The lid lock of a centrifuge has a flat steel bar that slides 20 mm to and fro along a wall. Two posts carry and guide it. Distances are from the wall's face.

- The bar is 4 mm thick, zinc plated, and runs with its faces 13 and 17 mm from the wall.
- Its slots are 10.4 mm wide, with at least 6.8 mm of steel above and below.
- The wall is 4 mm steel and has a 6.4 mm hole for each post. Both sides can be reached.
- The bar must slide freely without grease and must not tilt or come off.
- When the lock draws the lid down, one post can take 300 N across its axis, at the bar's middle.
- The lock works in a dry space, once or twice in each run.

We build 1,500 machines a year with two posts each, so 3,000 are needed.

The post is a bearing, a spacer and a clamped column. Brass slides on plated steel without grease and does not gall, and this free-cutting grade turns quickly from bar.

The bar runs on a neck 10 mm across, with 0.4 mm of play in the slot. The foot below is 18 mm across and 12.8 mm long, and its shoulder supports the bar from behind. The neck ends 17.2 mm from the wall, where a washer closes it. That leaves the bar 0.2 mm at each face, too little to tilt noticeably.

A bore of 6.4 mm runs through, so one M6 screw clamps washer, post and wall. The load tries to tip the post over its foot's edge: 300 N × 15 mm / 9 mm = 500 N, which is far less than an M6 screw clamps with. The slot's straight edge touches the round neck only along a line 4 mm long, where 300 N gives a peak pressure of about 590 MPa (Hertz). Brass with a yield of about 300 MPa begins to give at some 500 MPa, so the neck beds in. A flat 0.25 mm wide carries the load at 300 N / (0.25 × 4 mm) = 300 MPa, and is only 0.25² / (8 × 5) = 0.002 mm deep, which the bar does not notice.

All diameters lie on one axis and step down toward one end, so the post is finished in one chucking.

CAD program (build123d, mm):

```python
"""Guide post."""

from build123d import *

PLATE = 4
GUIDE_D = 10
GUIDE_H = 17.2
GUIDE_BORE = 6.4
GUIDE_FOOT = 18


def outline(corners, inset=0):
    """A polygon whose corners are (u, v) or (u, v, radius)."""
    with BuildSketch() as shape:
        Polygon(*[c[:2] for c in corners], align=None)
        for u, v, radius in (c for c in corners if len(c) == 3):
            fillet(shape.vertices().sort_by_distance((u, v, 0))[0], radius)
        if inset:
            offset(amount=-inset, kind=Kind.INTERSECTION)
    return shape.sketch


GUIDE_OUTSIDE = [(GUIDE_D / 2 - 0.3, GUIDE_H), (GUIDE_D / 2, GUIDE_H - 0.3), (GUIDE_D / 2, GUIDE_H - PLATE - 0.4), (GUIDE_FOOT / 2, GUIDE_H - PLATE - 0.4), (GUIDE_FOOT / 2, 0)]
corners = [*GUIDE_OUTSIDE, (GUIDE_BORE / 2, 0), (GUIDE_BORE / 2, GUIDE_H)]

with BuildPart() as solid:
    with BuildSketch(Plane.XZ):
        add(outline(corners))
    revolve()

result = solid.part
```
